Sixty slurry pumps a year need an impeller that lives with sand. The shaft points down; zero is its shoulder, heights upward. Below the shoulder the shaft is 20 mm in diameter and 23 mm long, with a 6 x 6 x 20 key, and ends in an M10 thread for a washer and nut. A shaft seal's spring rests on top of the impeller's hub.

The wear plate below has its face at −43 and wants a gap of 1 mm. A boss above comes down to +14. The impeller passes a 160 mm mouth. The inlet is 72.1 mm, from below; the side outlet is centred at −15 and suits anticlockwise rotation seen from above.

It turns at 2900 r/min with 27 N m at peak, must make 20 m of head with the outlet shut, and must pass 22 mm stones.

Head sets the diameter. The vanes reach 142 mm across, so their tips run at 21.6 m/s, and 21.6²/19.6 is about 24 m. The shroud, 146 mm across, clears the 160 mm mouth.

Stones set the rest. I leave the underside open and use only three vanes, 6 mm thick and 30 mm deep, under a 6 mm shroud. The channels are 31 mm high down to the wear plate and about 36 mm wide. The vanes sweep backward for anticlockwise rotation.

Curved vanes on a disc would take long milling, so the piece is investment-cast in stainless 420, bored and broached while soft, then hardened. A 1.5 mm fillet joins vanes and shroud.

The hub is 24 mm long, 1 mm more than the plain shaft, so the nut clamps it against the shoulder. At 27 N m the key carries 2.7 kN, about 77 MPa on its side.

The model, in CadQuery:

```python
"""Impeller. The shaft's shoulder, zero in the brief, lies at z = 205 here; z points up."""

import math
import cadquery as cq

IMPELLER_D, VANE_Z, SHROUD_Z, SHROUD_T, VANES, VANE_T, IMPELLER_HUB = 146, 163, 193, 6, 3, 6, (181, 205)
PUMP_KEY = (6, 6, 20)


def sin(angle):
    return math.sin(math.radians(angle))


def cos(angle):
    return math.cos(math.radians(angle))


def polar(radius, angle, centre=(0, 0)):
    return centre[0] + radius * cos(angle), centre[1] + radius * sin(angle)


def half_section(*corners):
    """The sketch of a turned piece: corners (diameter, z), chamfered where a corner is (diameter, z, chamfer)."""
    spots, points = [cq.Vector(d / 2, z) for d, z, *_ in corners], []
    for k, (here, corner) in enumerate(zip(spots, corners)):
        points += [here + (spots[j % len(spots)] - here).normalized() * corner[2] for j in (k - 1, k + 1)] if len(corner) > 2 else [here]
    return cq.Workplane("XZ").polyline(points).close()


def key_depth(key):
    return {5: 3, 6: 3.5, 8: 4}[key[0]]


def keyed_bore(d, key, height):
    """A hub's bore with its keyway toward +x."""
    keyway = cq.Workplane("XY").box(d / 2 - key_depth(key) + key[1] + 0.3, key[0], height, centered=(False, True, False))
    return cq.Workplane("XY").circle(d / 2).extrude(height).union(keyway)


def impeller_vane():
    """A vane along an arc, with round ends."""
    spine = [cq.Vector(*p) for p in (polar(36, 0), polar(53, -48), polar(IMPELLER_D / 2 - 5, -88))]
    centre = cq.Edge.makeThreePointArc(*spine).arcCenter()
    outer, inner = [
        [(p + (p - centre).normalized() * side).toTuple()[:2] for p in spine]
        for side in (VANE_T / 2, -VANE_T / 2)
    ]
    return (
        cq.Workplane("XY", origin=(0, 0, VANE_Z))
        .moveTo(*outer[0])
        .threePointArc(outer[1], outer[2])
        .tangentArcPoint(inner[2], relative=False)
        .threePointArc(inner[1], inner[0])
        .tangentArcPoint(outer[0], relative=False)
        .close()
        .extrude(SHROUD_Z - VANE_Z)
    )


def impeller_casting():
    """Semi-open, with backward-swept vanes; it turns anticlockwise seen from above."""
    impeller = half_section((0, IMPELLER_HUB[0]), (36, IMPELLER_HUB[0]), (40, SHROUD_Z, 4), (IMPELLER_D, SHROUD_Z), (IMPELLER_D, SHROUD_Z + SHROUD_T),
                            (33, SHROUD_Z + SHROUD_T, 0.6), (33, IMPELLER_HUB[1]), (0, IMPELLER_HUB[1])).revolve()
    vane = impeller_vane()
    for k in range(VANES):
        impeller = impeller.union(vane.rotate((0, 0, 0), (0, 0, 1), k * 360 / VANES))

    # the vanes' roots; the shroud's own circles are centred on the axis
    def is_root(edge):
        c = edge.Center()
        return abs(c.z - SHROUD_Z) < 0.001 and math.hypot(c.x, c.y) > 1

    return impeller.edges().filter(is_root).fillet(1.5)


result = impeller_casting().cut(keyed_bore(20, PUMP_KEY, IMPELLER_HUB[1]))
```
